- Drives a rotor through a right angle, from a small brushed motor to an acetal crown gear with 27 teeth, at 3 to 1.
- Module 0.3, pressure angle 20°. The crown's teeth lie 4.1 to 4.6 mm from the rotor axis; their tips are 1.14 mm and their roots 1.82 mm from the motor's axis.
- Datum: the motor's front face. The rotor axis crosses 7.4 mm in front of it, and the crown's hub starts at 5.5 mm.
- Motor shaft: plain, 0.8 mm across, ending at 4.6 mm.
- Surrounding tunnel: 4.4 mm across.
- Up to 48,000 rpm and 0.45 mN m, greased.
- 400,000 a year.

Three to one on 27 teeth means 9 teeth. At 0.45 mN m on a 1.35 mm pitch radius they carry 0.33 N, which moulded nylon can take, and nylon runs well against acetal.

So few teeth are thin at the root, so the profile is shifted outward by 0.15 of the module. The tip is 3.44 mm across. That overlaps the crown's teeth by 0.58 mm and leaves 0.1 mm over their roots. The pinion is 3 mm long, more than the crown's 0.5 mm of tooth width, and the extra length grips the shaft.

The bore is six-sided, 0.74 mm across flats for the 0.8 mm shaft. Its flats crush locally, so the hub isn't stretched as a round press fit would stretch it, and about 0.6 mm of nylon remains under each tooth gap. A cone at one end leads the shaft in.

The model, in OpenSCAD:

```openscad
// Pinion. z = 0 is its coned end, which faces the motor and stands 1.6 mm in front of the motor's front face; z points away from the motor.

$fn = 96;

MODULE = 0.3;
PINION_TEETH = 9;
SHIFT = 0.15;
PRESSURE = 20;
PINION_L = 3;
PINION_TIP_R = 1.72;
SPINDLE_R = 0.4;

FLANK_STEPS = 16;
eps = 0.01;

// In degrees
function involute(angle) = tan(angle) * 180 / PI - angle;

PITCH_R = MODULE * PINION_TEETH / 2;
BASE_R = PITCH_R * cos(PRESSURE);

// Half the angle that a pinion tooth takes up at that radius.
function pinion_half_angle(radius) =
    (90 + 2 * SHIFT * tan(PRESSURE) * 180 / PI) / PINION_TEETH
    + involute(PRESSURE) - involute(acos(min(BASE_R / radius, 1)));

root = PITCH_R + MODULE * (SHIFT - 1.25);
tip = PINION_TIP_R;

function polar(radius) =
    let (angle = pinion_half_angle(radius))
    radius * [cos(angle), sin(angle)];

// The centre of the circle through three points
function centre(a, b, c) =
    let (u = b - a, v = c - a, d = 2 * (u.x * v.y - u.y * v.x))
    a + [v.y * (u * u) - u.y * (v * v), u.x * (v * v) - v.x * (u * u)] / d;

// Points on the arc from a through b to c
function arc(a, b, c) =
    let (
        m = centre(a, b, c),
        r = norm(a - m),
        start = atan2(a.y - m.y, a.x - m.x),
        end = atan2(c.y - m.y, c.x - m.x)
    )
    [for (i = [0:FLANK_STEPS])
        let (angle = start + (end - start) * i / FLANK_STEPS)
        m + r * [cos(angle), sin(angle)]];

module tooth() {
    flank = concat(
        [polar(root - 0.1)],
        arc(polar(BASE_R), polar((BASE_R + tip) / 2), polar(tip))
    );
    polygon(concat(
        [for (p = flank) [p.x, -p.y]],
        [for (i = [len(flank) - 1:-1:0]) flank[i]]
    ));
}

difference() {
    linear_extrude(PINION_L) {
        circle(root);
        for (i = [0:PINION_TEETH - 1])
            rotate(i * 360 / PINION_TEETH)
                tooth();
    }

    // A six-sided bore, whose flats crush on the motor's shaft without stretching the hub
    translate([0, 0, -eps])
        cylinder(r = (SPINDLE_R - 0.03) / cos(30), h = PINION_L + 2 * eps, $fn = 6);

    rotate_extrude()
        polygon([
            [0, -eps],
            [SPINDLE_R + 0.15, -eps],
            [SPINDLE_R + 0.15, 0],
            [SPINDLE_R - 0.05, 0.3],
            [0, 0.3]
        ]);
}
```
